- The visible outer half of a toy warrior's right leg, armoured in style. With an inner half it forms a link that rocks 12 degrees each way. Datum: the rocking axis, at the middle of its post, on the plane between the halves; x rearward.
- Post: 16 mm long in x, its top round, 9 mm across.
- Pin along the axis, x -11 to 18: 3 mm across, 4.5 mm from x 8 on. It is pressed in from behind, once the leg stands on the post.
- Hip, 50 mm up: two stubs, 4.4 mm across and 3 mm long, point inward from faces at x -1.2 and 21.2.
- A wheel arch of 20.5 mm radius, centred at x 5.5 and 25 mm below the axis, lies 9.6 to 21.3 mm outboard.
- A decorative plate with two 3 mm pegs, at x 3.7 and 15.8, 46 mm up, covers the hip. It is 2 mm thick, and ribs of this piece show through its four slots, 1.5 mm wide. In (x, height) these run from (3, 53) to (8, 47.3), (16.5, 53) to (11.5, 47.3), (5, 40) to (7.6, 43.3) and (14, 40) to (11.4, 43.3).
- Carries about 1 N; gets handled roughly.
- 200,000 a year.

Appearance and light load point to a hollow ABS shell, 1.4 mm thick. The split runs through both axes, so post, pin and stubs each lie half in this piece, and it draws straight out with no side cores.

Ribs 2.4 mm thick at either end of the post's gap carry the pin, in holes of 3.2 and 4.7 mm. A thin saddle rib between them, of 4.65 mm radius, rests on the post and lines the holes up before the pin goes in.

Below the shin, the calf's hood is hollowed to 18.5 mm radius. At full lean this leaves nearly 3 mm over the top of the arch.

Three blind bosses take screws from the inner half, so none shows outside. Knee drum, ankle cylinder and rear fin are moulded in one with the shell. Two 3.05 mm holes take the plate's pegs with glue. Four ribs, 1.3 mm wide, fill its slots and stand 0.2 mm proud of it.

CAD program (CadQuery, mm):

```python
"""Right leg outer, drawn as its left twin and mirrored at the end. The brief's datum lies at x -12, y 0, z 53 here; in the result +y is outboard and +z up."""

import cadquery as cq
from math import atan2, copysign, cos, degrees, dist, hypot, radians, sin, tan

WALL, RIB = 1.4, 1.2
DRAFT, RIB_DRAFT = 1.5, 0.75
PLAY, SLIDE = 0.2, 0.3  # running fits between mouldings: in a bore, in a guide
CEMENT = 0.05  # play of a glued peg
LEAD_IN, SOFT = 0.3, 1.4  # chamfer at a fit; radius of an outer edge
FAR = 400  # beyond any piece
SIDES = 1, -1
SCREW_PILOT = 1.84
PILOT_DRAFT, PILOT_DEPTH = 0.6, 15
SHORT = 6  # screw length
BOSS_D = 5
SPIGOT, HEAD_SEAT = 1, 2.4  # a boss enters the other half; the screw's head bears so far from the seam
PEG_D = 3
SWAY_Z = 53
HIP_Z = 103


def polar(at, radius, angle):
    return at[0] + radius * cos(radians(angle)), at[1] + radius * sin(radians(angle))


LEG_SEAM = cq.Plane.named("XZ")  # its normal points out of the left leg
KNEE_PLATE, KNEE_PLATE_W = [(-46, 78), (-41, 90), (-17, 94), (-17, 59), (-34, 60)], 5.6
KNEE_PIP = (-43.8, 80.3), 1.5  # place and diameter
SHIN_STRUT = [(-34, 4.6, 64), (-29, 5.5, 49), (-26, 11, 66), (-22.5, 11, 49), (-20, 11, 66), (-20, 11, 49)]  # (x, y, z)
THIGH, THIGH_W = [(-26, 84), (-15, 94), (5, 96), (5, 78), (1, 63), (-22, 63)], 8.3
HIP_BLOCK = [(-12.8, 109.3), (8.8, 109.3), (8.8, 99), (4.5, 90), (-11, 90), (-12.8, 96)]
HIP_BLOCK_W, HIP_SLANT = 8.7, 7  # the outer face leans in toward the top
KNEE_CASE = [(-33, 4, 71), (-33, 4, 84), (-31, 4, 86), (-28, 10.5, 72), (-28, 10.5, 83), (-28, 8, 86), (-28, 8, 68.5), (-17, 12.3, 72), (-17, 12.3, 83), (-17, 9.5, 86), (-17, 9.5, 68.5)]
KNEE_AT = (-16, 77)
KNEE_DRUM = [(-19, 0), (-18.8, 6.3), (-17.2, 8), (-13, 8.3), (-12.6, 9.4), (0, 9.8), (12.6, 9.4), (13, 8.3), (17.2, 8), (18.8, 6.3), (19, 0)]
SHIN, SHIN_W, SHIN_BEVEL, SHIN_R = [(-29, 66), (-27, 69.5), (3, 69.5), (9, 64), (11.5, 47), (-25.5, 47)], 14, (3.5, 3), 3
HOOD_AT, HOOD_R, HOOD_W, HOOD_FLARE, HOOD_BACK = (-6, 37), 18.5, 20, 42, 8.5
HOOD_END, HOOD_FADE = 15, 28  # it sinks into the shin toward its ends, at this angle
ANKLE_AT, ANKLE_SLOPE = (-45, 38.5), 25
ANKLE = [(-0.3, 0), (0, 7.2), (0.8, 8), (5, 8), (6.5, 9.4), (20, 9.4), (23, 6), (23.3, 0)]
ANKLE_PAD, ANKLE_PAD_W = [(5.2, 3), (5.2, 8.4), (7, 10.2), (20, 10.2), (20, 3)], 6
FIN, FIN_W, FIN_SLOPE = [(5, 64), (42, 75), (49, 71), (24, 54), (7, 52)], 12.4, 11  # its back slopes away from the seam
FIN_ROOT, FIN_STEP = [(5, 64.4), (17, 68), (22.5, 53.4), (7, 51.6)], 0.8
LEG_SCREWS = [(-39, 79), (-38, 41.8), (-2.5, 84)]
POST_X = (-20, -4)
POST_W = 9
PIVOT_D, PIVOT_HEAD_D, PIVOT_X = 3, 4.5, (-23, 6)  # the pin's step stops on the post
PIVOT_RIB, PIVOT_RIB_Z, POST_PLAY = 2.4, (46, 61), 0.4
HIP_STUB_D = 4.4
PLATE_T = 2
HIP_CROSS, CROSS_W = [((-9, 106), (-4, 100.3)), ((4.5, 106), (-0.5, 100.3)), ((-7, 93), (-4.4, 96.3)), ((2, 93), (-0.6, 96.3))], 1.3
HIP_PEGS = [(-8.3, 99), (3.8, 99)]


def bodies(shapes):
    """These shapes on one stack, to be added or cut together."""
    return cq.Workplane().newObject(list(shapes))


def behind(plane):
    """A block that fills the space behind this plane."""
    return cq.Workplane(plane).rect(FAR, FAR).extrude(-FAR)


def convex(planes):
    """The solid behind all these planes, each an outward normal and its distance from the origin."""
    planes = list({tuple(round(v, 6) for v in (*n.toTuple(), d)): (n.toTuple(), d) for n, d in planes}.values())
    faces = []
    for normal, reach in planes:
        sheet = cq.Plane(cq.Vector(normal) * reach, normal=normal)
        ring = [(sheet.origin + sheet.xDir * u + sheet.yDir * v).toTuple() for u, v in ((FAR, FAR), (-FAR, FAR), (-FAR, -FAR), (FAR, -FAR))]
        for (a, b, c), limit in planes:
            over = [a * x + b * y + c * z - limit for x, y, z in ring]
            if ring and max(over) > 1e-7:
                steps, ring = zip(ring, ring[1:] + ring[:1], over, over[1:] + over[:1]), []
                for p, q, s, t in steps:
                    ring += [p] * (s <= 0)
                    if s * t < 0:
                        ring.append(tuple(i + (j - i) * s / (s - t) for i, j in zip(p, q)))
        ring = [p for p, q in zip(ring, ring[1:] + ring[:1]) if dist(p, q) > 1e-6]
        if len(ring) > 2:
            outline = cq.Wire.makePolygon([cq.Vector(p) for p in ring], close=True)
            faces.append(cq.Face.makeFromWires(outline))
    return cq.Solid.makeSolid(cq.Shell.makeShell(faces))


def moulded(seam, planes, inset, soft):
    """The convex body behind these planes of the seam's frame, less a wall of inset, its edges rounded to the radius soft."""
    rounded = soft > max(inset, 0)
    body = convex([(n, d - (soft if rounded else inset)) for n, d in planes])
    if rounded:
        skins = body.shell([], soft - inset, kind="arc").Shells()
        body = cq.Solid.makeSolid(max(skins, key=lambda s: s.Area()))
    return body.moved(cq.Location(seam))


def edge_normals(points):
    """The outward normal and distance of each side of the convex outline round these points."""
    points, ring = sorted({(round(u, 6), round(v, 6)) for u, v in points}), []
    for run in (points, points[::-1]):
        side = []
        for u, v in run:
            while len(side) > 1 and (side[-1][0] - side[-2][0]) * (v - side[-2][1]) - (side[-1][1] - side[-2][1]) * (u - side[-2][0]) < 1e-5:
                side.pop()
            side.append((u, v))
        ring += side[:-1]
    normals = [cq.Vector(q[1] - p[1], p[0] - q[0], 0).normalized() for p, q in zip(ring, ring[1:] + ring[:1])]
    return [(n, n.x * p[0] + n.y * p[1]) for n, p in zip(normals, ring)]


def hull_planes(points):
    """The outward normal and distance of each face of the convex hull of these points."""
    planes = []
    for i, a in enumerate(points):
        for j, b in enumerate(points[:i]):
            for c in points[:j]:
                square = (b - a).cross(c - a)
                if square.Length < 1e-6:
                    continue
                for way in SIDES:
                    n = square.normalized() * way
                    d = n.dot(a)
                    if all(n.dot(p) <= d + 1e-6 for p in points) and all((n - m).Length > 1e-4 for m, _ in planes):
                        planes.append((n, d))
    return planes


def leaning(normal, reach, level, lean):
    """The plane through a side of an outline at that level, leaning in upward by lean degrees."""
    return normal * cos(radians(lean)) + cq.Vector(0, 0, sin(radians(lean))), reach * cos(radians(lean)) + level * sin(radians(lean))


def pad(seam, outline, low, high, bevel=0, inset=0, draft=DRAFT, widest=0, soft=0):
    """A convex outline on the seam plane, raised from low to high, drafted away from its widest level, its far edges bevelled."""
    widest = min(max(widest, low), high)
    run, rise = bevel if isinstance(bevel, tuple) else (bevel, bevel)
    planes = []
    for way, end in ((1, high), (-1, low)):
        planes.append((cq.Vector(0, 0, way), way * end + (2 * inset if end == widest and inset > 0 else 0)))
        for normal, reach in edge_normals(outline) if end != widest else ():
            planes.append(leaning(normal, reach, widest, way * draft))
            if run:
                planes.append(leaning(normal, reach - run, end, way * degrees(atan2(run, rise))))
    return moulded(seam, planes, inset, soft)


def facets(seam, corners, inset=0, drafted=True, soft=0):
    """The faceted body over these corners. Drafted: what would hook in the mould runs on to the seam instead."""
    local = [seam.toLocalCoords(cq.Vector(c)) for c in corners]
    planes = hull_planes(local)
    if drafted:
        sides = edge_normals([(p.x, p.y) for p in local])
        clear = lambda n, d: all(n.x * p.x + n.y * p.y <= d + 1e-6 for p in local)
        planes = [(n, d) for n, d in planes if abs(n.z) > sin(radians(DRAFT)) and clear(n, d)]
        planes += [leaning(n, d, 0, way * DRAFT) for n, d in sides for way in SIDES]
        if inset:  # the room, too, is widest at the seam
            room = []
            for n, d in planes:
                if 0.05 < abs(n.z) < 0.99:
                    m, e = leaning(cq.Vector(n.x, n.y, 0).normalized(), (d - inset) / hypot(n.x, n.y), 0, -copysign(DRAFT, n.z))
                    room.append((m, e + inset))
            planes += room
    return moulded(seam, planes, inset, soft)


def cone(seam, at, d, start, end, draft=RIB_DRAFT):
    """A round post or hole square to the seam: d across at start, widening by the draft toward end."""
    base = seam.toWorldCoords((*at, start))
    way = seam.zDir * (1 if end > start else -1)
    height = abs(end - start)
    if draft:
        return cq.Solid.makeCone(d / 2, d / 2 + height * tan(radians(draft)), height, base, way)
    return cq.Solid.makeCylinder(d / 2, height, base, way)


def turned(axis, rows, inset=0):
    """A body of revolution about the x axis of that plane, through rows of (x, radius)."""
    if inset:
        lines = [(0, 1, 0)]
        for (x0, r0), (x1, r1) in zip(rows, rows[1:]):
            length = hypot(x1 - x0, r1 - r0)
            a, b = (r0 - r1) / length, (x1 - x0) / length
            lines.append((a, b, a * x0 + b * r0 - inset))
        lines.append((0, 1, 0))
        rows = [((d * q - e * b) / (a * q - p * b), (a * e - p * d) / (a * q - p * b)) for (a, b, d), (p, q, e) in zip(lines, lines[1:])]
    return cq.Workplane(axis).polyline(rows).close().revolve(360, (0, 0, 0), (1, 0, 0)).val()


def funnelled(z, d, mouth, floor, lead=LEAD_IN):
    """A plain hole that runs fore and aft at this height, with a lead-in at its mouth."""
    axis = cq.Plane((mouth, 0, z), (copysign(1, floor - mouth), 0, 0), (0, 1, 0))
    return turned(axis, [(-0.1, 0), (-0.1, d / 2 + lead + 0.1), (lead, d / 2), (abs(floor - mouth), d / 2), (abs(floor - mouth), 0)])


def oblong(u0, u1, v0, v1):
    return [(u0, v0), (u1, v0), (u1, v1), (u0, v1)]


def stroke(a, b, width):
    """The outline of a bar from a to b."""
    way = degrees(atan2(b[1] - a[1], b[0] - a[0]))
    return [polar(p, width / 2, way + turn) for p, turn in ((a, 90), (a, -90), (b, -90), (b, 90))]


def rib(seam, outline, start, end):
    """A rib whose free edge has this outline at start; it thickens toward end."""
    return pad(seam, outline, min(start, end), max(start, end), draft=-RIB_DRAFT, widest=start)


def hip_face(z):
    """How far out the hip block's slanted face lies at that height."""
    return HIP_BLOCK_W + (HIP_Z - z) * tan(radians(HIP_SLANT))


def leg_skin(inset):
    knee_axis = cq.Plane((KNEE_AT[0], 0, KNEE_AT[1]), (0, 1, 0), (1, 0, 0))
    ankle_axis = cq.Plane((ANKLE_AT[0], 0, ANKLE_AT[1]), (cos(radians(ANKLE_SLOPE)), 0, sin(radians(ANKLE_SLOPE))), (0, -1, 0))
    fade = lambda z: HOOD_END + (z - SHIN[-1][1]) * tan(radians(HOOD_FADE))
    # the calf's guard over the wheel arch
    hood = cq.Workplane(obj=cone(LEG_SEAM, HOOD_AT, 2 * (HOOD_R + WALL + 0.6), HOOD_W - 2 * inset, SHIN_W - 6, HOOD_FLARE)).intersect(
        facets(LEG_SEAM, [(x, y, z) for x, z in SHIN for y in (1, -fade(z))], inset + 0.3, soft=SHIN_R)
    )
    leg = (
        cq.Workplane(obj=pad(LEG_SEAM, SHIN, -SHIN_W, SHIN_W, SHIN_BEVEL, inset, soft=SHIN_R))
        .union(hood)
        .cut(cone(LEG_SEAM, HOOD_AT, 2 * (HOOD_R + inset), HOOD_BACK - inset, 2 * HOOD_W, DRAFT))
        .union(bodies([
            pad(LEG_SEAM, KNEE_PLATE, -KNEE_PLATE_W, KNEE_PLATE_W, 1.8, inset, soft=SOFT),
            pad(LEG_SEAM, THIGH, -THIGH_W, THIGH_W, 0, inset, soft=SHIN_R),
            facets(LEG_SEAM, [(x, y, z) for x, z in HIP_BLOCK for y in (HIP_BLOCK_W, -hip_face(z))], inset),
            *(facets(LEG_SEAM, [(x, side * y, z) for side in SIDES for x, y, z in corners], inset, soft=SOFT) for corners in (KNEE_CASE, SHIN_STRUT)),
            turned(knee_axis, KNEE_DRUM, inset),
            turned(ankle_axis, ANKLE, inset),
            pad(ankle_axis, ANKLE_PAD, -ANKLE_PAD_W, ANKLE_PAD_W, 1.5, inset),
        ]))
    )
    if not inset:
        leg = leg.union(cone(LEG_SEAM, *KNEE_PIP, KNEE_PLATE_W, 3, 5))
    return leg


skin, hollow = leg_skin(0), leg_skin(WALL)


def headroom(at):
    """How high the hollow of the leg is over a screw's pilot hole."""
    tops = []
    for turn in (10, 100, 190, 280):
        spot = polar(at, SCREW_PILOT / 2, turn)
        ray = cq.Edge.makeLine(LEG_SEAM.toWorldCoords((*spot, 0)), LEG_SEAM.toWorldCoords((*spot, 2 * HOOD_W)))
        tops.append(max((-v.Y for v in ray.intersect(hollow.val()).Vertices()), default=0))
    return min(tops)


def pilot(at):
    """The cored hole for a tapping screw."""
    return cone(LEG_SEAM, at, SCREW_PILOT, -SPIGOT, max(SHORT - HEAD_SEAT + 0.6, min(headroom(at), PILOT_DEPTH)), -PILOT_DRAFT)


pivot = cq.Plane((0, 0, SWAY_Z), (0, 1, 0), (1, 0, 0))
gap = (POST_X[0] - POST_PLAY, POST_X[1] + POST_PLAY)
ribs = [rib(LEG_SEAM, oblong(a, b, *PIVOT_RIB_Z), 0, HOOD_W) for a, b in ((gap[0] - PIVOT_RIB, gap[0]), (gap[1], gap[1] + PIVOT_RIB))]
ribs += [rib(LEG_SEAM, oblong(sum(gap) / 2 - RIB / 2, sum(gap) / 2 + RIB / 2, SWAY_Z + 2, PIVOT_RIB_Z[1] - 1), 0, HOOD_W)]  # a saddle: it lines the bores up with the post's
posts = [cone(LEG_SEAM, at, BOSS_D, -3, 40) for at in LEG_SCREWS]

# the half shell, hollowed round its ribs and bosses
room = hollow.cut(bodies(posts + ribs))
half = (
    skin.cut(room)
    .cut(behind(LEG_SEAM))
    .union(bodies(cone(LEG_SEAM, at, BOSS_D, 0, -SPIGOT, 0) for at in LEG_SCREWS))
    .cut(bodies(pilot(at) for at in LEG_SCREWS))
)

# room for the post, its pivot pin and the hip's stubs
half = half.cut(bodies([
    pad(LEG_SEAM, oblong(*gap, SWAY_Z - 9, SWAY_Z - 3), -POST_W / 2 - 2, POST_W / 2 + 2, draft=RIB_DRAFT),
    cone(pivot, (0, 0), POST_W + SLIDE, gap[0] + 1, gap[1] - 1, 0),
    funnelled(SWAY_Z, PIVOT_D + PLAY, gap[0], PIVOT_X[0] - SLIDE),
    cone(pivot, (0, 0), PIVOT_HEAD_D + PLAY, gap[1] - 1, PIVOT_X[1] + 8, 0),
    *(funnelled(HIP_Z, HIP_STUB_D + PLAY, x, 0) for x, _ in HIP_BLOCK[:2]),
]))

# the fin
fin_room = cq.Workplane(obj=pad(LEG_SEAM, FIN, 0, FIN_W, (2.5, 3), WALL)).cut(rib(LEG_SEAM, [(x + 0.3, z) for x, z in SHIN], -2, 20))
fin = (
    cq.Workplane(obj=pad(LEG_SEAM, FIN, 0, FIN_W, (2.5, 3)))
    .union(pad(LEG_SEAM, FIN_ROOT, 0, FIN_W + FIN_STEP, (1.5, 2.5)))
    .cut(behind(cq.Plane((SHIN[4][0] + 1, 0, 0), (0, 0, 1), (-tan(radians(FIN_SLOPE)), -1, 0))))
    .cut(bodies([
        fin_room.val(),
        hollow.val(),
        cone(LEG_SEAM, HOOD_AT, 2 * HOOD_R, HOOD_BACK, 2 * HOOD_W, DRAFT),
        cone(pivot, (0, 0), PIVOT_HEAD_D + PLAY, 0, 30, 0),
    ]))
)

crosses = [
    facets(LEG_SEAM, [(x, -hip_face(z) - out, z) for x, z in stroke(a, b, CROSS_W) for out in (-0.5, PLATE_T + 0.2)], drafted=False)
    for a, b in HIP_CROSS
]
half = (
    half.union(fin)
    .union(bodies(crosses))
    .cut(bodies(cone(LEG_SEAM, at, PEG_D + CEMENT, HIP_BLOCK_W / 2, SHIN_W, 0) for at in HIP_PEGS))
)

result = half.mirror("XZ")
```
